The blade of a flapping robot wing needs its skin, 80 a year. The blade swings about a film hinge along its top edge, some 60° each way at 400 Hz, so mass far from the hinge costs most.

Coordinates start at the wing's root on the hinge line, x along the span and y up. The skin is bonded to one face of a thin frame. The frame's top bar runs from x = 0 to 14, with its upper edge at y = -0.27. Above that the hinge must stay free. Its root spar passes (0.1, -1.8) and (0.25, -2.15) and ends at (3.5, -5.4). Two more spars slope at 45° and end at (8.8, -5.6) and (12.75, -3.3). A small hook at the tip ends at (13.85, -0.8).

Air loads reach 13 mN over the blade. Nothing may hang lower than y = -6.

Lightness first: polyester film 0.002 mm thick weighs about 60 mm² × 0.002 × 1.38 = 0.17 mg for the whole blade. It can be that thin because the frame carries the bending and the film only spans between spars.

The pressure is 13 mN / 60 mm², about 220 Pa. Across the 4.4 mm between the two 45° spars, with 0.2 mm of sag, the film's tension is 0.00022 × 4.4² / (8 × 0.2 × 0.002) = 1.3 MPa, which is little for polyester.

The outline follows the frame's outer edges at the root and tip, and stops at y = -0.27 to leave the hinge free. Between spar ends the trailing edge is three shallow arcs that bulge outward, the lowest reaching about y = -5.9. They add area where no frame is needed.

The film is cut by laser. It is kept taut in its sheet while it is bonded, and the outline is cut last, since a loose film this thin would wrinkle.

The part in CadQuery (millimetres):

```python
"""Membrane."""

import cadquery as cq

MEMBRANE = 0.002
SPAN = 14
HINGE_GAP = 0.54  # on this much open film the blade resonates just above the beat, and turns over just ahead of each reversal
SPAR_BAR = -0.4
ROOT_SPAR = [(0.1, -1.8), (0.25, -2.15), (3.5, -5.4)]
SPARS = [(3.6, 5.2), (9.85, 2.9)]  # start along the span, drop at 45 degrees
TIP_HOOK = (13.85, -0.8)
TRAILING_EDGE = [(6.6, -5.9), (10.9, -4.75), (13.5, -2)]


def blade():
    """The outline of all that pitches."""
    ends = [*((x + drop, SPAR_BAR - drop) for x, drop in SPARS), TIP_HOOK]
    outline = cq.Workplane("XY").polyline(
        [TIP_HOOK, (SPAN, SPAR_BAR), (SPAN, -HINGE_GAP / 2), (0, -HINGE_GAP / 2), *ROOT_SPAR]
    )
    for middle, end in zip(TRAILING_EDGE, ends):
        outline = outline.threePointArc(middle, end)
    return outline.close()


result = blade().extrude(MEMBRANE)
```
